Each pole of a rotary knife switch has an insulating body that holds its moving blades and passes the turning force to the next pole. Sizes are from the shaft axis and the contact plane.

- Two copper blades, 17 x 2.5 mm and 74 mm long, lie across the axis, one each side of the contact plane. Closed, they grip 3 mm copper; open, they must stay 2.5 mm apart.
- Behind each blade sits a leaf spring 2.8 mm deep. A 2.5 x 18 mm pin along the axis holds blades and springs and must not escape.
- The body turns in 28.2 mm bores, between collars whose faces are 9.3 mm from the contact plane.
- Cross-shaped plugs, 21 mm over the arms, drive it at both ends and reach to 9.3 mm from the contact plane. One pair of arms is 9 mm wide, the other 7 mm.
- 24.7 Nm worst torque, 20,000 operations.
- 690 V, arcs, damp.
- 90,000 a year.

This body sits between live blades and close to the arc, and it must keep its size in damp. BMC does that. It is injection moulded: the two halves of the mould form the blade slots, and a slide at each end forms the socket and the pin hole. All of them are shut before the BMC flows in; a compression mould would close on its charge, which could bend the slides' 2.7 mm pins and leave skins across the slots.

Each slot starts 1.25 mm from the contact plane and ends at 6.8 mm. Those 5.55 mm hold the 2.5 mm blade, the 2.8 mm spring and the 0.25 mm by which the blade moves aside for the fixed contact. The 2.5 mm rib left between the slots keeps the open blades apart. The slots are 17.6 mm wide, 0.3 mm clear of each blade edge.

A 31 mm drum between 28 mm journals gives shoulders that run against the collars with 0.3 mm of float.

The cross sockets are 7 mm deep, and their floors are 18 mm apart, the length of the pin. The plugs therefore shut the pin in without any fastener. With arms of two widths, neighbouring poles only go together in step.

CAD program (OpenSCAD, mm):

```openscad
// Carrier. A drum between the housing's bosses, with a slot for each blade and its spring, and a cross socket in each journal.

$fn = 96;

DRAFT = 0.7;
PLAY = 0.1;
FLOAT = 0.3;
BAR_T = 3;
BOSS_GAP = 9.3;
SHAFT_D = 21;
ARM = 7;
CROSS_CORE = 15;
CROSS_ROOT = 1.5;
JOURNAL_D = 28;
DRUM_D = 31;
CARRIER_L = 32;
KEY_ARM = 9;
LEAD = 0.5;
BLADE_T = 2.5;
CARRIER_RIB = 2.5;
SLOT_W = 17.6;
PIN_L = 18;
PIN_HOLE = 2.7;
LEAF_T = 0.8;
LEAF_BOW = 2;
SLOT_OUT = BAR_T / 2 + BLADE_T + LEAF_BOW + LEAF_T;

eps = 0.01;
slope = tan(DRAFT);

shoulder = BOSS_GAP - FLOAT;
end = CARRIER_L / 2;
r = JOURNAL_D / 2;

// A rectangular pocket, w by h at z = 0, that widens on the way up.
module drafted_block(w, h, l) {
    w0 = w - 2 * eps * slope;
    h0 = h - 2 * eps * slope;
    translate([0, 0, -eps])
        linear_extrude(height = l + eps, scale = [(w + 2 * l * slope) / w0, (h + 2 * l * slope) / h0])
            square([w0, h0], center = true);
}

module slots() {
    middle = (SLOT_OUT + CARRIER_RIB / 2) / 2;
    for (side = [0, 1], x = [middle, -middle])
        mirror([0, 0, side])
            translate([x, 0, 0])
                drafted_block(SLOT_OUT - CARRIER_RIB / 2, SLOT_W, DRUM_D);
}

// The solid corner between two arms of the cross, with rounded edges. It narrows on the way up.
module cross_corner(arm, depth) {
    x = ARM / 2 + CROSS_ROOT;
    y = arm / 2 + CROSS_ROOT;
    core = (CROSS_CORE / 2 + CROSS_ROOT) * sqrt(2);
    hull()
        for (c = [[x, core - x], [core - y, y], [x, SHAFT_D], [SHAFT_D, y]])
            translate([c[0], c[1], -1])
                cylinder(h = depth + 2, r1 = CROSS_ROOT + slope, r2 = CROSS_ROOT - (depth + 1) * slope);
}

// The socket for a plug. One pair of its arms is wider, so that neighbouring poles go together in step only.
module cross_socket(arm, depth) {
    difference() {
        cylinder(h = depth + eps, r1 = SHAFT_D / 2, r2 = SHAFT_D / 2 + (depth + eps) * slope);
        for (mx = [0, 1], my = [0, 1])
            mirror([mx, 0, 0])
                mirror([0, my, 0])
                    cross_corner(arm, depth);
    }
}

difference() {
    rotate_extrude()
        polygon([
            [0, -end], [r - LEAD, -end], [r, -end + LEAD], [r, -shoulder], [DRUM_D / 2, -shoulder + 2 * PLAY],
            [DRUM_D / 2, shoulder - 2 * PLAY], [r, shoulder], [r, end - LEAD], [r - LEAD, end], [0, end]
        ]);
    rotate([0, 90, 0])
        slots();
    for (side = [0, 1])
        mirror([0, 0, side])
            translate([0, 0, PIN_L / 2])
                cross_socket(KEY_ARM, end - PIN_L / 2);
    cylinder(h = CARRIER_L + 2 * eps, r = PIN_HOLE / 2, center = true);
}
```
